The camera stands on a plate that must slide fore and aft for balance and then lock. You are designing the fixed half beneath it. Origin on top of the two tube clamps that carry it, y fore and aft.

The clamps lie at x = ±18. Their M3 screws, at y = ±13, come up from below and reach 8 mm past the origin. The sliding plate is 68 mm long. It has a key underneath, 27.8 mm wide and 5.5 mm deep, with M3 threads at y = ±30 from its own middle. It needs 20 mm of total travel.

The user locks it from below with a hex key while the camera is on. A sensor plate under the clamps blocks access within 17 mm of the middle. Camera and lens weigh up to 1.0 kg, see 2 g, and may point straight down. 200 a year.

The slide must guide straight and lock without shifting the aim, so I mill the tray from one piece of 6061-T6. A channel 28 mm wide guides the 27.8 mm key with 0.1 mm a side. It is 5 mm deep, less than the key, so the camera plate seats on the channel's floor and not on the side walls.

The body is 50 × 56 mm and 10.5 mm high. The side walls hold four M3 threads, deep enough for the 8 mm of screw. The floor is 5.5 mm thick.

The locking screws need slots at y = ±30 with 20 mm of travel. A tongue 12 mm wide and 88 mm long carries them past the body, where a key reaches them clear of the sensor plate at every setting. It leaves 4.3 mm beside each slot. An 18 × 26 mm window in the middle saves weight, and 5 mm fillets join tongue and body.

CAD program (build123d, mm):

```python
"""Camera tray."""

from build123d import *

M3_CLEAR = 3.4
CLAMP_PITCH = 26  # between the two screws
CLAMP_SCREWS = (-CLAMP_PITCH / 2, CLAMP_PITCH / 2)
CARRIER = (50, 56, 10.5)
CARRIER_TONGUE = (12, 88)  # under the slide screws
CARRIER_CLAMPS = (-18, 18)
CHANNEL = (28, 5)
SLIDE_SCREWS = (-30, 30)  # clear of the sensor plate over the whole travel
SLIDE_TRAVEL = 20
DOWN = (Align.CENTER, Align.CENTER, Align.MAX)
CARRIER_HOLES = [(x, y) for x in CARRIER_CLAMPS for y in CLAMP_SCREWS]


def through(places, d):
    """Holes along z through the part that is being built."""
    with Locations(*places):
        Cylinder(d / 2, 200, mode=Mode.SUBTRACT)


with BuildPart() as tray:
    with BuildSketch() as outline:
        RectangleRounded(*CARRIER[:2], 4)
        RectangleRounded(*CARRIER_TONGUE, 4)
        fillet([v for v in outline.vertices() if abs(v.X) < CHANNEL[0] / 2 and abs(abs(v.Y) - CARRIER[1] / 2) < 0.01], 5)
    extrude(amount=CARRIER[2])
    with Locations((0, 0, CARRIER[2])):
        Box(CHANNEL[0], 2 * CARRIER[1], CHANNEL[1], align=DOWN, mode=Mode.SUBTRACT)
    with BuildSketch():
        with Locations(*[(0, y) for y in SLIDE_SCREWS]):
            SlotCenterToCenter(SLIDE_TRAVEL, M3_CLEAR, rotation=90)  # to balance the tilt axis
        RectangleRounded(18, 26, 5)
    extrude(amount=CARRIER[2], mode=Mode.SUBTRACT)
    through(CARRIER_HOLES, 3)

result = tray.part
```
